- A robot's column turns 340°, a little short of a full circle, and needs an end stop that works from both directions. This part passes the blow from the column to two urethane pads.
- Datum: a fixed 6 mm pivot pin, held at both ends. The column's axis is 108 mm away along x.
- Striker: an 8 mm pin on the column, 58.5 mm from its axis. It reaches 4 mm below the rim of a pocket 10.3 mm deep, in which this part lies under a cover.
- The pads are 24 mm long, centred at x 27, with their faces at y ±6.
- The pocket ends at x 53 and leaves 15° of swing each way.
- Worst blow: about 100 N m at the column, or 1.7 kN at the striker.
- 200 per year.

Because the part swings aside, one stop can serve both ends of the range: the striker meets it about 8° before the centre line from either side.

It is a bar 12 mm wide, to fit between the pads without play, and 10 mm thick, which leaves 0.3 mm in the pocket. The tip ends 52 mm from the pivot and narrows to 8 mm beyond the pads. The striker overlaps its side by 3.7 mm.

The blow lands 23 mm beyond the pads' centre: 1.7 kN x 23 mm = 39 N m. On a section of 10 x 12² / 6 = 240 mm³ that is about 163 MPa, less than half the yield of S355. Aluminium 5052 yields at about 190 MPa and would have little left.

The outline is laser-cut from plate ground to 10 mm: as rolled, such plate can be more than 0.3 mm over its size, and the lever would jam under the cover. The pivot hole is drilled to 6.1 mm in a jig, as a laser's hole in plate this thick is too rough to turn on a pin. Zinc keeps rust out of the housing.

The model, in FreeCAD:

```python
"""Stop lever, drawn from the column's axis: the pivot pin is at x = -108, and the underside at z = 0."""

import FreeCAD as App
import Part
from FreeCAD import Vector

TURN_STOP_D = 8
LEVER_PIVOT = (-108, 0)
LEVER_PIN = 6
LEVER_L = 52
LEVER_W = 12
LEVER_T = 10
STOP_PAD_X = -81
STOP_PAD_L = 24


def make_stop_lever():
    shoulder = STOP_PAD_X + STOP_PAD_L / 2 + 2
    x, y = LEVER_PIVOT
    end = x + LEVER_L
    points = [
        Vector(x, -LEVER_W / 2, 0),
        Vector(shoulder, -LEVER_W / 2, 0),
        Vector(shoulder + 3, -TURN_STOP_D / 2, 0),
        Vector(end, -TURN_STOP_D / 2, 0),
        Vector(end, TURN_STOP_D / 2, 0),
        Vector(shoulder + 3, TURN_STOP_D / 2, 0),
        Vector(shoulder, LEVER_W / 2, 0),
        Vector(x, LEVER_W / 2, 0),
    ]
    round_end = Part.Arc(points[-1], Vector(x - LEVER_W / 2, y, 0), points[0]).toShape()
    outline = Part.Wire(Part.makePolygon(points).Edges + [round_end])
    lever = Part.Face(outline).extrude(Vector(0, 0, LEVER_T))
    pin_hole = Part.makeCylinder((LEVER_PIN + 0.1) / 2, LEVER_T + 2, Vector(x, y, -1))
    return lever.cut(pin_hole)


result = make_stop_lever()
Part.show(result)
```
